Design the block that fills the rear of a robot arm's base, between two plates 20 mm apart, and houses its wiring. Datum: the arm's upright axis on the lower plate; x forward.

- A motor stands on the upper plate. Its four M3 screws come down at x -159.5 and -106.5, y ±26.5, and need threads here. The belt pulls it forward with up to 80 N, 39 mm above the datum.
- M3 screws come up through the lower plate at three of those places, all but x -106.5, y 26.5. That one, and (-106.5, -8), (-28, 26.5), (-28, -10), hold a tray.
- The tray lifts a circuit board in through a hatch in the lower plate, x -100 to -34, y -11 to 36.5; the board itself ends at y 29. Its 53 mm wide connector faces +y, centred on x -67.
- Cables leave forward at y 0, toward a housing at x -22. One comes down at x -167.5, y 0, through a bush whose 12 mm flange, 1 mm thick under the upper plate, must not drop.
- Folded legs fill everything beyond y ±34. The plates end at x -190, in an arc of 88.4 mm radius centred on y 0.

Fifty a year, indoors.

This is a thin-walled room with many bosses, so it is printed in PETG, floor down and open above; no support is needed inside.

Walls are 3 mm and the floor 1.6 mm. The sides stand at y ±32.5, clear of the folded legs; the right side steps in at x -101. Four 9 mm bosses run the full 20 mm, so the motor's screws clamp down on a solid column. The belt's pull tips the motor with 80 x 19 / 53 = 29 N over two screws, light work for heat-set M3 inserts. The tray's other three screws get short 8 mm bosses.

The floor is cut away where the board comes up, and the +y wall opens 56 mm for the connector. A 12 mm gate lets the cables out forward, past a small saddle for a cable tie. Two posts, 19 mm tall, stand under the bush's flange and keep it from dropping. A small oval port pierces the rear.

CAD program (CadQuery, mm):

```python
"""Rear spacer. The curved block at the rear and the spine behind J1, the arm's upright axis: a room for the junction board and the cables.
z = 0 is the floor that the arm stands on, 14 mm below the datum on the lower plate."""

import math
import cadquery as cq

PLAY = 0.2  # between printed pieces, a side
INSERT_D, INSERT_HOLE = 4, 5.5  # M3 heat-set insert, and the depth of its hole
BOSS_D = 9  # round an insert


def belt_centres(pitch, teeth, pinion_teeth, loop):
    """Distance from a pulley to its pinion, with an endless belt that is taut round both."""
    r1, r2 = (n * pitch / (2 * math.pi) for n in (teeth, pinion_teeth))
    centres = loop * pitch / 2
    for _ in range(40):
        lean = math.asin((r1 - r2) / centres)
        length = 2 * centres * math.cos(lean) + r1 * (math.pi + 2 * lean) + r2 * (math.pi - 2 * lean)
        centres -= (length - loop * pitch) / 2
    return centres


PLATE_T, PLATE_GAP = 4, 20
PLATE_X, PLATE_L, PLATE_W, PLATE_ARCH = -53, 243, 100, 15.5  # middle, straight side, width, rise of the arched ends
BOTTOM_Z = 10  # on dome nuts
GAP_Z0 = BOTTOM_Z + PLATE_T
GAP_Z1 = GAP_Z0 + PLATE_GAP
SPACER_HALF, SPACER_INSET, SPACER_WALL, SPACER_FLOOR = 32.5, 1, 3, 1.6
SPACER_STEP_X, SPACER_SPINE_Y = -101, -16  # where the right side steps in to the spine
SPACER_PORT = (17, 9, 3.6)  # height of the centre above z = 0, less 0.5; width, height of the opening at the rear
HOUSING_W = 44
HOUSING_GATE = 12
BUSH_FLANGE_T, BUSH_REST_D, BUSH_REST_Y = 1, 7, 6.5  # two posts keep the plate's bush in
SADDLE_X, SADDLE, TIE_SLOT = -30, (6, 6, 3.6), (3.5, 2)  # for a cable tie 2.5 wide
BASE_MOTOR_X = -belt_centres(3, 96, 20, 150)
DUCT_X = -34.5
LUG = 26.5
BOARD_X, BOARD_Y = -67, 9.5  # junction board
BOARD_L = 64
BOARD_W = 39
HATCH_X = (BOARD_X - BOARD_L / 2 - 1, BOARD_X + BOARD_L / 2 + 1)
HATCH_Y = (BOARD_Y - BOARD_W / 2 - 1, SPACER_HALF - SPACER_WALL)
DSUB_FLANGE = (53.1, 12.5)
LUGS = [(BASE_MOTOR_X + a * LUG, b * LUG) for a in (-1, 1) for b in (-1, 1)]
TRAY_POSTS = [(LUGS[3][0], -8), (-28, LUG), (-28, -10)]  # the tray's fourth screw is in a lug

ARCH_R = (PLATE_W ** 2 / 4 + PLATE_ARCH ** 2) / (2 * PLATE_ARCH)
ARCH_X = PLATE_L / 2 + PLATE_ARCH - ARCH_R  # centres of the arched ends, from the plates' middle
MOUTH = DSUB_FLANGE[0] / 2 + 1.5

front = -HOUSING_W / 2 - PLAY


def block(xs, ys, zs):
    return cq.Workplane("XY", origin=(xs[0], ys[0], zs[0])).box(
        xs[1] - xs[0], ys[1] - ys[0], zs[1] - zs[0], centered=False
    )


def cylinders(points, z, d, height):
    return cq.Workplane("XY", origin=(0, 0, z)).pushPoints(points).circle(d / 2).extrude(height)


def plan(wall, z):
    """The spacer's outline, set in by wall, from z up to the upper plate."""
    half = SPACER_HALF - wall
    r = ARCH_R - SPACER_INSET - wall
    rear = PLATE_X - ARCH_X - math.sqrt(r * r - half * half)
    step, spine = SPACER_STEP_X - wall, SPACER_SPINE_Y + wall
    corner = 5 - wall
    return (
        cq.Workplane("XY", origin=(0, 0, z))
        .moveTo(rear, half)
        .threePointArc((PLATE_X - ARCH_X - r, 0), (rear, -half))
        .lineTo(step - corner, -half)
        .tangentArcPoint((corner, corner))
        .lineTo(step, spine)
        .lineTo(front - wall, spine)
        .lineTo(front - wall, half)
        .close()
        .extrude(GAP_Z1 - z)
    )


spacer = plan(0, GAP_Z0).cut(plan(SPACER_WALL, GAP_Z0 + SPACER_FLOOR))

# bosses and their insert holes
spacer = (
    spacer
    .union(cylinders(LUGS, GAP_Z0, BOSS_D, PLATE_GAP))
    .union(cylinders(TRAY_POSTS, GAP_Z0, BOSS_D - 1, 7))
    .cut(cylinders(LUGS + TRAY_POSTS, GAP_Z0, INSERT_D, INSERT_HOLE))
    .cut(cylinders(LUGS, GAP_Z1, INSERT_D, -INSERT_HOLE))
)

bush_rests = [(BASE_MOTOR_X + DUCT_X, s * BUSH_REST_Y) for s in (-1, 1)]
spacer = spacer.union(cylinders(bush_rests, GAP_Z0, BUSH_REST_D, PLATE_GAP - BUSH_FLANGE_T))

saddle = cq.Workplane("XY", origin=(SADDLE_X, 0, GAP_Z0 + SPACER_FLOOR))
spacer = (
    spacer
    .union(saddle.box(*SADDLE, centered=(True, True, False)))
    .cut(saddle.box(TIE_SLOT[0], SADDLE[1], TIE_SLOT[1], centered=(True, True, False)))
)

spacer = (
    spacer
    .cut(block(HATCH_X, HATCH_Y, (GAP_Z0, GAP_Z1)))
    .cut(block((BOARD_X - MOUTH, BOARD_X + MOUTH), (SPACER_HALF - SPACER_WALL, SPACER_HALF), (GAP_Z0, GAP_Z1)))  # for the connector
    .cut(block((front - SPACER_WALL, front), (-HOUSING_GATE / 2, HOUSING_GATE / 2), (GAP_Z0 + SPACER_FLOOR, GAP_Z1)))  # cable way forward to the housing
)

port = (
    cq.Workplane("YZ", origin=(PLATE_X - PLATE_L / 2 - PLATE_ARCH, 0, SPACER_PORT[0] + 0.5))
    .ellipse(SPACER_PORT[1] / 2, SPACER_PORT[2] / 2)
    .extrude(2 * SPACER_WALL)
)
result = spacer.cut(port)
```
